At the rear of each rubber track on a small sprayer, a free wheel turns the track round. The track's inside face must run level with that on the front sprocket, whose rim is 218 mm across. Steel-cored horns stand 23 mm inward from the track in two rows, with 34 mm between them to guide the wheel. The wheel runs on a 20 mm axle bolt with two sealed 6204 bearings (20 × 47 × 14 mm), whose inner rings are held 32 mm apart by a sleeve; the fork that carries the axle is 108 mm wide inside. At full drive torque both runs of track together pull with 3.4 kN, at up to 100 rpm, in mud and grit. That makes 800 wheels a year.

Cast iron suits a heavy, gritty job at 800 a year: sand casting gives rim, web and hub in one piece, and only the hub is machined.

The rim is 218 mm across, to match the sprocket, and 28 mm wide, which leaves 3 mm to the horns on each side. A 10 mm web joins it to the hub. The mould parts in the wheel's mid plane, so rim, hub and windows have draft both ways from there. Four windows in the web save iron and let mud through.

The hub is 60 mm long and 66 mm across, with 9.5 mm of iron round the bearings. Both seats are bored for a press fit on the outer rings. Their shoulders are 31.8 mm apart against the sleeve's 32 mm, so the sleeve sets the inner rings and the bearings are not forced against each other. The wheel is painted with its seats masked.

The model, in CadQuery:

```python
"""Idler."""

import math
import cadquery as cq

SIDES = (-1, 1)  # left, right
PRESS = 0.012
FLOAT = 0.2
BEARINGS = {6200: (10, 30, 9), 6204: (20, 47, 14), 6205: (25, 52, 15)}  # bore, outside, width; all sealed (2RS)
WHEEL_R = 109
RIM_W = 28
WEB_T = 10
HUB_W = 60
DRAFT = math.tan(math.radians(2.5))  # of the castings


def corners(points):
    """Each corner as (start, middle of its arc, end). A third number rounds it, or chamfers it if negative."""
    spots, out = [cq.Vector(*p[:2]) for p in points], []
    for k, p in enumerate(points):
        here, size = spots[k], p[2] if len(p) > 2 else 0
        u, v = (spots[k - 1] - here).normalized(), (spots[(k + 1) % len(spots)] - here).normalized()
        half = u.getAngle(v) / 2
        leg = size / math.tan(half) if size > 0 else -size
        middle = here + (u + v).normalized() * (size / math.sin(half) - size) if size > 0 else None
        out.append((here + u * leg, middle, here + v * leg))
    return out


def outline(plane, points):
    """A closed wire through corner points, drawn on a workplane."""
    ends = corners(points)
    wire = plane.moveTo(ends[0][0].x, ends[0][0].y)
    for k, (start, middle, end) in enumerate(ends):
        if k > 0:
            wire = wire.lineTo(start.x, start.y)
        if middle is not None:
            wire = wire.threePointArc((middle.x, middle.y), (end.x, end.y))
        elif (end - start).Length > 1e-6:
            wire = wire.lineTo(end.x, end.y)
    return wire.close()


def rim_profile(r):
    """From the web out over the rim of a cast wheel and back."""
    half = [(r - 14, WEB_T / 2, 4), (r - 14 + RIM_W / 2 * DRAFT, RIM_W / 2, 2), (r - RIM_W / 2 * DRAFT, RIM_W / 2, 2)]
    return half + [(r, 0)] + [(p[0], -p[1], p[2]) for p in reversed(half)]


def wheel_window():
    """A kidney window, drafted both ways from the parting."""
    def window(grow, z):
        return outline(cq.Workplane("XY", origin=(0, 0, z)),
                       [(46 - grow, -15 - grow, 9 + grow), (74, -38 - 1.3 * grow, 11 + grow), (88 + grow, 0, 40 + grow),
                        (74, 38 + 1.3 * grow, 11 + grow), (46 - grow, 15 + grow, 9 + grow)]).val()
    lower, upper = [cq.Solid.makeLoft([window(0, 0), window(0.5, s * (WEB_T / 2 + 1))], True) for s in SIDES]
    return cq.Workplane(obj=lower).union(cq.Workplane(obj=upper))


WHEEL_HUB_R, WHEEL_BORE = 33, 41
SEAT_R, WHEEL_SEAT = (BEARINGS[6204][1] - PRESS) / 2, HUB_W / 2 - BEARINGS[6204][2]  # for a 6204


def bearing_seat(shoulder):
    return [(SEAT_R, HUB_W / 2, -0.7), (SEAT_R, shoulder), (WHEEL_BORE / 2, shoulder)]


def wheel_profile(r):
    foot = WHEEL_HUB_R + (HUB_W - WEB_T) / 2 * DRAFT
    return ([(WHEEL_HUB_R, HUB_W / 2), (foot, WEB_T / 2, 5)] + rim_profile(r) + [(foot, -WEB_T / 2, 5), (WHEEL_HUB_R, -HUB_W / 2)]
            + [(p[0], -p[1], *p[2:]) for p in bearing_seat(WHEEL_SEAT - FLOAT)] + bearing_seat(WHEEL_SEAT)[::-1])


def make_idler():
    wheel = outline(cq.Workplane("XZ"), wheel_profile(WHEEL_R)).revolve(360, (0, 0, 0), (0, 1, 0))
    window = wheel_window()
    for k in range(4):
        wheel = wheel.cut(window.rotate((0, 0, 0), (0, 0, 1), 20 + 90 * k))
    return wheel


result = make_idler()
```
